A clamping spindle must not wander along its axis or screw itself out of its jaw when the lock is opened too far. Something has to hold it, and can go in only after the spindle is in place. Datum: the spindle's axis.
- Spindle: 6.2 mm neck, 3 mm wide, between 8 mm shoulders; its root radii run out into the shoulders at 7.04 mm diameter
- Float wanted: 0.5 mm each way
- Housing: aluminium slot 2.2 mm wide and 10 mm long between its round ends, open from one side only; it runs from the axis to a floor surface 8 mm away, which must stay clear
- Load: 2,700 N along the spindle, rarely
- Must not touch the turning neck
- Retaining compound is allowed
- Quantity: 800 a year

Since it has to slip over the neck from one side, this is an open fork. A neck of 3 mm less 0.5 mm each way leaves 2 mm of thickness, so I laser-cut it from 2 mm sheet, then tumble and black it.

Only half of a narrow shoulder bears on it, between the 7.04 mm at which the neck's root radius ends and the 8 mm shoulder. That is at most 5.7 mm², so 2,700 N gives 475 MPa or more. Mild steel would dent; wear steel of 450 HB doesn't. The slot's wall backs the fork and takes the load, which spares the 1.6 mm legs from bending.

The seat clears the neck's floor by 0.3 mm. Tumbling must round the seat's edges by at least 0.15 mm, or they touch the root radii before the fork meets the shoulder. The fork is 10 mm wide to fill the straight part of the slot, and 7.8 mm high, so it ends 0.2 mm below the floor. Its outer corners are cut by 0.3 mm.

The part in CadQuery (millimetres):

```python
"""Spindle fork."""

import cadquery as cq

HEAD_T = 12
EDGE = 0.3  # cut off the outer corners
RECESS_DEPTH = 4
FORK_T = 2
FORK_W = 10
FORK_H = HEAD_T - RECESS_DEPTH - 0.2
FORK_SEAT_D = 6.8

# The spindle's axis passes through the origin
seat = cq.Workplane("XY").circle(FORK_SEAT_D / 2).extrude(FORK_T)

fork = (
    cq.Workplane("XY")
    .moveTo(0, -FORK_H / 2)
    .rect(FORK_W, FORK_H)
    .extrude(FORK_T)
    .edges("|Z")
    .chamfer(EDGE)
    .cut(seat)
)

result = fork
```
